In a robot joint this part takes the torque from a strain wave gear's cup to the output flange and holds the inner ring of the output bearing. With z = 0 at the face of the cup's boss and the output toward −z, the boss is 52 mm across with eight M8 screws on a 40 mm circle, and its flexing diaphragm begins at z = 2 and needs at least 1 mm of free room outside 56 mm diameter; the bearing ring, 80 mm bore, lies from z = −20 to −4 inside an outer ring that begins at 100 mm diameter, and the flange enters it from below as far as z = −17.2, with eight M6 screws and two 6 mm dowels between them on a 64 mm circle. A cable tube, 14 mm outside and 12 inside, must be held on the axis from z = −15.5 up; the peak load is 360 N m, and 180 are needed a year.

Two screw circles and a tube seat crowd into an 80 mm bore, so the threads need a strong metal. C45 is turned from a sawn blank, then drilled and tapped.

At about 16 kN of preload and 0.15 friction, the eight M8 pass 8 × 16,000 × 0.15 × 0.02 = 384 N m, above the peak. Toward the flange, two dowels in 5.98 holes back up the M6 screws.

The seat is 79.98 across and ends at z = −17, short of the flange by 0.2. The bearing ring is therefore clamped between the flange and a 90 mm shoulder, not left loose by hub and flange meeting first.

A recess 1.7 deep centres the cup's boss. Only a rim 1.5 wide stands round it; beyond that the face drops to z = 0.5, which leaves the diaphragm 1.5 to flex. The tube's bore is 13.98, a press fit 15.5 long, and narrows to 12 below, which stops the tube.

The model, in CadQuery:

```python
"""Arm hub. The origin is the joint's own: the face of the cup's boss, z = 0 in the brief, lies at z = -58 here. The output is toward -z in both."""

import cadquery as cq

SUNK_BELOW = 0.2
EDGE = 0.3  # lead-in chamfer
SLIP = 0.04  # play of a pilot, off the shaft
TIGHT = 0.02  # interference of a press fit; on the bearing ring's seat it is play

end = -84
# output bearing, its clamp ring and seal
cross_bore, cross_w = 80, 16
clamp_t = 6
neck = 90
hub_lip, flange_pilot = 4, 3
flange_m, flange_n, flange_pcd = 6, 8, 64
dowel_d, dowel_pcd = 6, 64  # two dowels back up the screws between hub and flange
# strain wave cup set
boss_d, boss_seat = 52, 1.7
boss_rim, flex_room = 1.5, 1.5  # a narrow rim centres the boss; beyond it the hub leaves the cup's diaphragm room to flex
boss_m, boss_n, boss_pcd = 8, 8, 40
tube_d, tube_bore = 14, 12
# heights along the axis, from the output to the cap
cross = end + clamp_t
shoulder = cross + cross_w
boss = shoulder + hub_lip
sole = boss + 2
hub_low, hub_face, hub_top = cross + flange_pilot, sole - flex_room, boss + boss_seat
tube_low = cross + flange_pilot + 1.5

# radii of the half section
way, tube, seat = tube_bore / 2, (tube_d - TIGHT) / 2, (cross_bore - TIGHT) / 2
pilot = (boss_d + SLIP / 2) / 2
rim = pilot + boss_rim

hub = (
    cq.Workplane("XZ")
    .polyline([
        (way, hub_low + EDGE), (way + EDGE, hub_low),
        (seat - EDGE, hub_low), (seat, hub_low + EDGE),
        (seat, shoulder),
        (neck / 2 - EDGE, shoulder), (neck / 2, shoulder + EDGE),
        (neck / 2, hub_face - EDGE), (neck / 2 - EDGE, hub_face),
        (rim, hub_face),
        (rim, hub_top - EDGE), (rim - EDGE, hub_top),
        (pilot + EDGE, hub_top), (pilot, hub_top - EDGE),
        (pilot, boss),
        (tube + EDGE, boss), (tube, boss - EDGE),
        (tube, tube_low),
        (way + EDGE, tube_low), (way, tube_low - EDGE),
    ])
    .close()
    .revolve(360, (0, 0, 0), (0, 1, 0))
)

# screws into the cup's boss
hub = (
    hub.copyWorkplane(cq.Workplane("XY", origin=(0, 0, boss)))
    .polarArray(boss_pcd / 2, 180 / boss_n, 360, boss_n)
    .hole(boss_m)
)

# dowels and flange screws, with chamfers of 0.2 at the holes' upper mouths
mouth_d = flange_m + 2 * SUNK_BELOW
hub = (
    hub.copyWorkplane(cq.Workplane("XY", origin=(0, 0, hub_face)))
    .polarArray(dowel_pcd / 2, 180 / flange_n, 360, 2)
    .cskHole(dowel_d - TIGHT, mouth_d, 90)
)
hub = (
    hub.copyWorkplane(cq.Workplane("XY", origin=(0, 0, hub_face)))
    .polarArray(flange_pcd / 2, 0, 360, flange_n)
    .cskHole(flange_m, mouth_d, 90)
)

result = hub
```
